Front half of a toy robot's head, which turns by hand on the torso. Heights are from the torso's deck, depths forward from the seam with the back half.

- Neck: a 14.25 mm hole in the 1.8 mm deck, closed round the neck at assembly. Under the deck lies a rubber ring, 14 mm bore, to be squeezed to 1.2 mm.
- Six wires pass up the neck. At the head's floor they lie in a slit silicone sleeve, 2.5 x 4.5 mm and 8 mm long, with its middle at height 3.7; the two halves of the head grip it.
- Back half: one well for a 2.3 mm screw at height 44.2, reaching 12.2 mm forward.
- Visor: 1.15 mm thick, 36 mm wide, heights 10 to 46, with four 2.4 mm pegs at ±11.5 mm, heights 25 and 33.4.
- Board 32 x 14 mm, front face at depth 23, screw holes at ±12 mm, height 29.2. Two lights at ±6.5 mm and an infrared receiver between them look forward.
- Ear discs, 22 mm, at height 27.7, with 25 mm flanges 21 to 22.2 mm from the middle.
- Load: 110 N down.
- 100,000 a year.

This half carries almost everything on the face, and all of it points forward, so a two-plate mould that parts on the seam can form it in ABS.

The wall is 2.2 mm, because the visor's recess takes 1.1 mm and must leave as much again. Behind the visor are two 6 mm holes for the lights, which run into a 9 x 10 mm window for the receiver. Four bosses take the visor's pegs, and two cored posts hold the board.

Half of the neck is moulded on: 14 mm across, with a 17.6 mm flange 3 mm below the deck's top, which squeezes the ring to 1.2 mm. Its 10.4 mm bore passes the wires and leaves 1.8 mm of wall. At the head's floor it narrows to 3.7 mm, which squeezes the 4.5 mm sleeve on the wires. The deck's hole holds the neck halves together, so one screw post at the crown is enough. Above the deck the neck widens to 18 mm: 110 N on that 95 mm² step is 1.2 MPa. Half slots at the sides trap the ears' flanges.

CAD program (FreeCAD, mm):

```python
"""Head front. X runs across, Y up from the floor, with the deck's top at Y = 258.3, and Z forward from the seam."""

import math
import FreeCAD as App
import Part
from FreeCAD import Vector

WALL = 1.8
TRIM_WALL = 2.2  # of shells that carry a sunk inlay
RIB = 1.1
DRAFT, RIB_DRAFT, BOSS_DRAFT = 2, 0.6, 0.9  # degrees; the halves meet in a slight ridge
PLAY = 0.1  # between pieces that lie in each other
TALL = 45  # past every skin
PILOT_D = 1.85
POST_D = 4.6  # a post enters a socket in the well of the other half
PEG_D, PEG_L = 2.4, 3  # the trims are cemented on their pegs
SQUEEZED = 1.2
HEAD_ROWS = [(261, 13, 22, 13), (263, 18, 27, 19), (268, 22.5, 29.5, 24), (277, 25, 31.5, 27), (288, 25.5, 32, 28),
             (298, 25, 30.5, 27), (305, 22.5, 27, 24), (309.5, 17, 20, 18), (311.5, 9, 11, 10), (312, 4, 5, 5)]
VISOR = [(0, 294.7), (12, 294.5), (16, 305), (17.6, 304.5), (14.7, 293), (16.2, 281), (18.6, 268), (17, 267.5), (11.5, 280.5), (0, 280.3)]
INLAY_DEEP, VISOR_TIP = 1.1, 22.5
EYE_X, EYE_Z, EYE_D = 6.5, 287.5, 6
EAR_Z, EAR_D, EAR_X = 286, 22, (21, 22.2, 26.2)  # back of its flange, front of its flange, face
HEAD_SCREW, HEAD_JOINT = (0, 302.5), 11  # joint: where post and well meet, from the seam
EYE_BOARD, EYE_BOARD_AT, EYE_SCREW_X = (32, 14, 1), 22, 12
RECEIVER_WINDOW, VISOR_PEG = (4.5, 5), (11.5, 4.2)  # behind the visor: half widths and heights about the eyes
NECK_D, NECK_FLANGE, NECK_END = 14, 17.6, 4.6  # only the back half's flange is notched, for the torso's stop
DECK_Z = 258.3  # top of the torso's deck
SLEEVE_SEAT = 3.7


def tan(angle):
    return math.tan(math.radians(angle))


def pair(at):
    return [at, (-at[0], at[1])]


def mirrored(half):
    """An outline from its right half."""
    return [*half, *((-p[0], *p[1:]) for p in reversed(half) if p[0])]


def outward(a, b):
    """The normal on the right of the edge from a to b."""
    length = math.hypot(b[0] - a[0], b[1] - a[1])
    return (b[1] - a[1]) / length, (a[0] - b[0]) / length


def mitre(point, m, n, by_m, by_n):
    """A corner between edges with the normals m and n, once these have moved out by so much."""
    cross = m[0] * n[1] - m[1] * n[0]
    if abs(cross) < 1e-6:
        return point[0] + m[0] * by_m, point[1] + m[1] * by_m
    return point[0] + (by_m * n[1] - by_n * m[1]) / cross, point[1] + (by_n * m[0] - by_m * n[0]) / cross


def outline(corners, grow=0.0, z=0.0):
    """A closed wire through corners (x, y) or (x, y, radius), grown all round."""
    if sum(a[0] * b[1] - a[1] * b[0] for a, b in zip(corners, [*corners[1:], corners[0]])) < 0:
        corners = corners[::-1]
    marks = []
    for k, corner in enumerate(corners):
        m, n = outward(corners[k - 1], corner), outward(corner, corners[(k + 1) % len(corners)])
        turn = math.copysign(1, m[0] * n[1] - m[1] * n[0])
        r = turn * max(corner[2] + turn * grow, 0.2) if len(corner) > 2 else 0
        centre = Vector(*mitre(corner, m, n, grow - r, grow - r), z)
        ways = [Vector(*m, 0), Vector(m[0] + n[0], m[1] + n[1], 0), Vector(*n, 0)]
        marks.append([centre + way.normalize() * r for way in ways] if r else [centre])
    edges = []
    for mark, following in zip(marks, [*marks[1:], marks[0]]):
        if len(mark) == 3:
            edges.append(Part.Arc(*mark).toShape())
        edges.append(Part.makeLine(mark[-1], following[0]))
    return Part.Wire(edges)


def pad(corners, z0, grow=0.0, taper=1.0, true_at=0.0):
    """An outline drawn along Z. It has its size at true_at and narrows by taper; a cutter widens."""
    return Part.makeLoft([outline(corners, grow - (z - true_at) * tan(taper), z) for z in (z0, TALL)], True, True)


def oblong(x0, x1, y0, y1, *radius):
    return [(x0, y0, *radius), (x1, y0, *radius), (x1, y1, *radius), (x0, y1, *radius)]


X_AXIS, Y_AXIS, Z_AXIS = Vector(1, 0, 0), Vector(0, 1, 0), Vector(0, 0, 1)
ASIDE, BEHIND = Vector(0.6, -0.8, 0), Vector(0, 0, -1)  # where round faces have their seams


def turned(profile, at=Vector(0, 0, 0), axis=Z_AXIS, seam=ASIDE):
    """A solid of revolution from its (radius, height) corners."""
    points = [at + seam * r + axis * h for r, h in profile]
    return Part.Face(Part.makePolygon([*points, points[0]])).revolve(at, axis, 360)


def rod(d, tip, at, taper=0.0, seam=ASIDE):
    """A round bar, d across at its tip, that swells by taper toward TALL."""
    return turned([(0, tip), (d / 2, tip), (d / 2 + (TALL - tip) * tan(taper), TALL), (0, TALL)], Vector(*at, 0), seam=seam)


def resampled(rows):
    """Rows at even steps, on curves that pass through the given ones and never overshoot them."""
    steps = [math.hypot(b[0] - a[0], max(abs(v - u) for u, v in zip(a[1:], b[1:]))) for a, b in zip(rows, rows[1:])]
    rates = [[(v - u) / h for u, v in zip(a, b)] for a, b, h in zip(rows, rows[1:], steps)]
    slopes = [rates[0], *([2 * p * q / (p + q) if p * q > 0 else 0 for p, q in zip(a, b)] for a, b in zip(rates, rates[1:])), rates[-1]]
    out, count = [], 2 * len(rows) - 2
    for i in range(count):
        s, k = i * sum(steps) / (count - 1), 0
        while k < len(steps) - 1 and s > steps[k]:
            s, k = s - steps[k], k + 1
        t, h = s / steps[k], steps[k]
        out.append([(1 + 2 * t) * (1 - t) ** 2 * a + t * (1 - t) ** 2 * h * p + t * t * (3 - 2 * t) * b + t * t * (t - 1) * h * q
                    for a, b, p, q in zip(rows[k], rows[k + 1], slopes[k], slopes[k + 1])])
    return out


def arch(half, depth, crown, flank):
    """The frame of a half section. crown and flank: how far these run straight."""
    right = [(half, 0), (half - flank * depth * tan(DRAFT), flank * depth), (crown * half, depth)]
    return mirrored(right)


def body(rows, wall=0.0, full=(0.42, 0.42), crisp=0.48):
    """Half of a link, lofted through rows (place, half width, depth) and set in by wall. crisp sharpens its corners into facets."""
    rows = resampled(rows)
    frames = [arch(*row[1:], *full) for row in rows]
    wires = []
    for k, (row, frame) in enumerate(zip(rows, frames)):
        before, after = max(k - 1, 0), min(k + 1, len(rows) - 1)
        end = 1 - 2 * (row[0] - rows[0][0]) / (rows[-1][0] - rows[0][0])
        normals, moves = [outward(a, b) for a, b in zip(frame, frame[1:])], []
        for j, n in enumerate(normals):
            slope = sum((frames[after][i][c] - frames[before][i][c]) * n[c] for i in (j, j + 1) for c in (0, 1)) / 2 / (rows[after][0] - rows[before][0])
            moves.append(wall * (slope * end - math.hypot(1, slope)))
        normals, moves = [(0, -1), *normals, (0, -1)], [2, *moves, 2]
        corners = [Vector(*mitre(p, *normals[j:j + 2], *moves[j:j + 2]), 0) for j, p in enumerate(frame)]
        poles = [corners[0]]
        for a, b, c in zip(corners, corners[1:], corners[2:]):
            poles += [b + (a - b) * crisp, b, b + (c - b) * crisp]
        places = [Vector(p.x, row[0] + end * (wall + p.y * tan(DRAFT / 2)), p.y) for p in [*poles, corners[-1]]]
        spans = len(places) - 2
        curve = Part.BSplineCurve()
        curve.buildFromPolesMultsKnots(places, [3, *[1] * (spans - 1), 3], [float(knot) for knot in range(spans + 1)], False, 2)
        wires.append(Part.Wire([curve.toShape(), Part.makeLine(places[-1], places[0])]))
    return above(Part.makeLoft(wires, True, False, False, 8), -1 if wall > 0 else 0)


def above(shape, z=0.0):
    return shape.common(Part.makeBox(100, 100, TALL, Vector(-50, 240, z)))


def depth_of(shape, at):
    """How far a skin stands from the seam at that place."""
    line = Part.makeLine(Vector(*at, 0), Vector(*at, TALL))
    return max(vertex.Z for vertex in shape.common(line).Vertexes)


def rib(x0, x1, y0, y1):
    return pad(oblong(x0, x1, y0, y1), -2, taper=-RIB_DRAFT)


def post(at, tip, d=POST_D, core=PILOT_D):
    """A boss from the wall down to tip, cored to the wall, with a lead-in."""
    return turned([(core / 2 + 0.3, tip), (d / 2 - 0.2, tip), (d / 2, tip + 0.3), (d / 2 + (TALL - tip) * tan(BOSS_DRAFT), TALL),
                   (core / 2 - (TALL - tip) * tan(RIB_DRAFT), TALL), (core / 2, tip + 0.4)], Vector(*at, 0))


def peg_boss(at, floor):
    return rod(POST_D, floor - PEG_L + 0.1, at, BOSS_DRAFT)


def peg_hole(at, floor):
    return rod(PEG_D + 2 * PLAY, floor - PEG_L - 1, at)


RING_Z = DECK_Z - WALL - SQUEEZED  # the neck's flange presses a friction ring against the deck


def skull(wall):
    return body([row[:3] for row in HEAD_ROWS], wall, (0.52, 0.48))


inlay_bed = skull(INLAY_DEEP)


def visor_pegs():
    x, high = VISOR_PEG
    return [(at, depth_of(inlay_bed, at)) for way in (1, -1) for at in pair((x, EYE_Z + way * high))]


def ear_profile(grow):
    back, flange = EAR_X[:2]
    return [(0, back - grow), (EAR_D / 2 + 1.5 + grow, back - grow + 0.15), (EAR_D / 2 + 1.5 + grow, flange + grow), (EAR_D / 2 + grow, flange + grow + 0.1)]


r, top = NECK_D / 2, HEAD_ROWS[0][0] + 1
neck = turned([(0, RING_Z - NECK_END - 0.4), (NECK_FLANGE / 2, RING_Z - NECK_END), (NECK_FLANGE / 2, RING_Z - 0.05), (r, RING_Z + 0.05),
               (r, DECK_Z), (r + 2, DECK_Z + 0.1), (r + 2, top), (0, top)], axis=Y_AXIS, seam=BEHIND)
skin = skull(0).fuse(above(neck)).removeSplitter()

pegs = visor_pegs()
inside = [rib(*sorted((s * (EAR_X[0] - 1.6), s * 30)), EAR_Z + y - RIB / 2, EAR_Z + y + RIB / 2) for s in (1, -1) for y in (-7, 7)]
inside += [post((s * EYE_SCREW_X, EYE_Z), EYE_BOARD_AT + EYE_BOARD[2]) for s in (1, -1)]
inside += [peg_boss(*p) for p in pegs]
inside.append(post(HEAD_SCREW, HEAD_JOINT))

cut = [turned([*ear_profile(PLAY), (EAR_D / 2 + PLAY, 30), (0, 30)], Vector(0, EAR_Z, 0), X_AXIS * s, BEHIND) for s in (1, -1)]
cut.append(turned([(0, RING_Z - NECK_END - 1), (r - WALL, RING_Z - NECK_END - 1), (r - WALL, top - 1.2), (SLEEVE_SEAT / 2, top - 1),
                   (SLEEVE_SEAT / 2, top + 3), (0, top + 3)], axis=Y_AXIS, seam=BEHIND))  # wire way
cut.append(pad(mirrored(VISOR), VISOR_TIP - PLAY, grow=PLAY, taper=-RIB_DRAFT, true_at=VISOR_TIP).cut(inlay_bed))
cut += [peg_hole(*p) for p in pegs]
wide, high = RECEIVER_WINDOW
cut.append(pad(oblong(-wide, wide, EYE_Z - high, EYE_Z + high, 1), 26, taper=-1, true_at=30))
cut += [rod(EYE_D, 26, (s * EYE_X, EYE_Z), 1, Vector(-s, 0, 0)) for s in (1, -1)]

room = skull(TRIM_WALL)
for piece in inside:
    room = room.cut(piece)
result = skin.cut(room).cut(cut).removeSplitter()
Part.show(result)
```
